This link joins two equal 36 mm arms, one on a servo and one on a drone's wing pivot, whose centres are 88 mm apart. At each end it carries a rod-end bearing with an M5 female thread 12 mm deep; from the ball's centre to the mouth of the thread is 27 mm. The arms can swing 53 degrees to each side of square before they meet a stop, and at either end the servo's peak of 18 N m puts 830 N along the link, in push or pull. The length must be set at assembly and then locked. It works outdoors, in the open under the wing. Four per aircraft make eighty a year.

With 8 mm of thread engaged at each end, 88 mm between centres leaves a rod 50 mm long. It is short enough that buckling doesn't matter, so the load is settled by the smallest section, the 3.8 mm undercut behind each thread: 830 N over 11.3 mm² is 73 MPa. Free-cutting brass carries that, doesn't rust, and turns quickly with clean threads.

The body keeps 6.35 mm, a stock bar size, so only the ends are cut. Each has 12 mm of M5 thread, which leaves 4 mm outside the rod end for a thin locknut. The undercut lets the thread run out fully. A 2.5 mm hole across the middle takes a bar that holds the rod against turning while the rod ends are adjusted and locked.

The part in build123d (millimetres):

```python
"""Pushrod."""

from build123d import *

SERVO_REACH = 88
ROD_END, ROD_ENGAGED, ROD_BODY = 27, 8, 6.35  # SI5 rod ends
ROD_LENGTH, ROD_THREAD = SERVO_REACH - 2 * (ROD_END - ROD_ENGAGED), 14


def rod(d, start, way, length):
    return Solid.make_cylinder(d / 2, length, Plane(start, z_dir=way))


def profile(points, plane=Plane.XZ):
    """A face through points on a plane."""
    return Face(Wire.make_polygon([plane.from_local_coords(p) for p in points]))


ROD_HALF = [(2, ROD_LENGTH / 2), (2.5, ROD_LENGTH / 2 - 0.5), (2.5, ROD_LENGTH / 2 - ROD_THREAD + 2), (1.9, ROD_LENGTH / 2 - ROD_THREAD + 2), (1.9, ROD_LENGTH / 2 - ROD_THREAD),
            (ROD_BODY / 2 - 0.2, ROD_LENGTH / 2 - ROD_THREAD), (ROD_BODY / 2, ROD_LENGTH / 2 - ROD_THREAD - 0.2)]

with BuildPart() as pushrod:
    revolve(profile([(0, ROD_LENGTH / 2), *ROD_HALF, *((r, -z) for r, z in ROD_HALF[::-1]), (0, -ROD_LENGTH / 2)]), Axis.Z)
    add(rod(2.5, (0, -5, 0), (0, 1, 0), 10), mode=Mode.SUBTRACT)  # for a tommy bar

result = pushrod.part
```
